The lower arm of a large robot swings between a reducer on one side and this shaft on the other. Distances run inward along the axis from the outer face of the frame's boss.
- Frame: a Ø102 counterbore to 36 mm, then a Ø71 H7 bore to 91 mm. The shaft enters from outside and stays fixed here.
- Arm: an ear from 96 to 157 mm, bored Ø80 mm right through. Its bronze bush, from 101 to 151 mm, measures Ø69.92 once pressed in, and may lie 0.05 mm off the frame's bore.
- Free room behind the ear to 185 mm.
- Up to 65 kN across the shaft, at the bush; the arm swings slowly through 145°.
- Fitters must be able to grease the bush and pull the shaft from outside.
- It may not creep outward.
- Needed: 800 a year.

The bush's middle lies 35 mm beyond the frame's inner face, so 65 kN bends the shaft there with 2.3 kN m. On a 69.8 mm journal that is 68 MPa, easy for 42CrMo4. The diameter serves the bush, whose pressure is 65,000 / (70 × 50) = 19 MPa.

The shaft is turned from a sawn blank, and its two working diameters are ground. The seat is 71.02 mm, a transition fit: from 0.02 mm tight to 0.01 mm loose in the H7 bore, so it can't be trusted to keep the shaft from creeping out. The journal runs with 0.06 mm all round, enough for a bush that is 0.05 mm out of line. Because the seat is larger than the journal, the journal passes through the frame's bore freely.

A Ø100 head, 36 mm long, fills the counterbore and stops the shaft going in too far. A circlip in a groove 2 mm behind the ear stops it coming out, with a steel shim ring, 70 × 90 × 1 mm, fitted between the ear and the circlip. The circlip alone is about Ø80 mm, no wider than the ear's bore, and could slip in as far as the bush, which would let the shaft creep out 8 mm; the shim ring leaves it 1 mm. A well in the head takes a grease nipple in an M12 thread, which also serves the puller. From there a Ø10 bore and a Ø4 cross hole lead to the middle of the bush.

CAD program (FreeCAD, mm):

```python
"""Support shaft."""

import math
import FreeCAD as App
import Part
from FreeCAD import Vector

LEAD_IN = 1  # a fitted bore's chamfer
SNUG = 0.02
PITCH = {6: 1, 12: 1.75}
ORIGIN = (0, 0)


def turned(profile, at=ORIGIN):
    """A profile of (diameter, level) revolved about an axis."""
    points = [Vector(d / 2, 0, level) for d, level in profile]
    face = Part.Face(Part.makePolygon(points + points[:1]))
    return face.revolve(Vector(0, 0, 0), Vector(0, 0, 1), 360).translated(Vector(*at, 0))


def drill_point(d, angle=140):
    return d * round(0.5 / math.tan(math.radians(angle / 2)), 2)


def drilled(level, at, d, depth):
    """The cutter of a hole drilled up from a level."""
    floor = level + depth
    return turned([(0, level - 0.5), (d, level - 0.5), (d, floor), (0, floor + drill_point(d))], at)


def tapped(level, at, size, depth):
    """The cutter of a hole tapped up from a level, with its drill two pitches deeper."""
    d, floor = size - PITCH[size], level + depth
    end = floor + 2 * PITCH[size]
    return turned([(0, level - 0.5), (size, level - 0.5), (size, floor), (d, floor), (d, end), (0, end + drill_point(d))], at)


ARM_BUSH = (70, 80, 50)
CLIP_GROOVE, CLIP_WIDTH, CLIP_EDGE = 67, 2.65, 79
CHEEK_IN = -338
BOSS_Y = -429
SUPPORT_HEAD = (100, 36)
SUPPORT_SEAT = BOSS_Y + SUPPORT_HEAD[1]
FORK_IN, EAR_Y = (-108, -272), -333  # the inner faces of the arm's fork, and the outer face of its ear

NIPPLE_WELL = (30, 14)


def pin_profile(steps):
    """A pivot pin, with a well in its outer end for its puller's thread."""
    d, depth = NIPPLE_WELL
    first, level = steps[0]
    profile = [(0, depth), (d, depth), (d, LEAD_IN), (d + 2 * LEAD_IN, 0)]
    profile += [(first - 2 * LEAD_IN, 0), (first, LEAD_IN), (first, level - LEAD_IN / 2), (first - LEAD_IN, level)]
    for d, length in steps[1:]:
        profile += [(d, level), (d, level + length)]
        level += length
    return profile[:-1] + [(d, level - LEAD_IN), (d - 2 * LEAD_IN, level), (0, level)]


SUPPORT_RUN = 0.2
SHAFT_CLIP_AT = FORK_IN[1] + 2 - BOSS_Y
SUPPORT_STEPS = [SUPPORT_HEAD, (ARM_BUSH[0] + 1 + SNUG, CHEEK_IN - SUPPORT_SEAT), (ARM_BUSH[0] - SUPPORT_RUN, 77)]
blank = turned(pin_profile(SUPPORT_STEPS))

puller = tapped(NIPPLE_WELL[1], ORIGIN, 12, 20)

# along the pin, and out under the middle of its bush
grease_level = EAR_Y + 30 - BOSS_Y
grease_ways = [
    drilled(NIPPLE_WELL[1], ORIGIN, 10, grease_level + 3 - NIPPLE_WELL[1]),
    Part.makeCylinder(4 / 2, ARM_BUSH[0] / 2 + 0.5, Vector(0, 0, grease_level), Vector(0, 1, 0)),
]

fitting_tool = [tapped(0, (0, y), 6, 12) for y in (35, -35)]

# a shim ring, 70 x 90 x 1, goes between the ear and the circlip
groove = turned([
    (CLIP_GROOVE, SHAFT_CLIP_AT),
    (CLIP_EDGE, SHAFT_CLIP_AT),
    (CLIP_EDGE, SHAFT_CLIP_AT + CLIP_WIDTH),
    (CLIP_GROOVE, SHAFT_CLIP_AT + CLIP_WIDTH),
])

body = blank
for tool in [puller, *grease_ways, *fitting_tool, groove]:
    body = body.cut(tool)

result = body.removeSplitter()
Part.show(result)
```
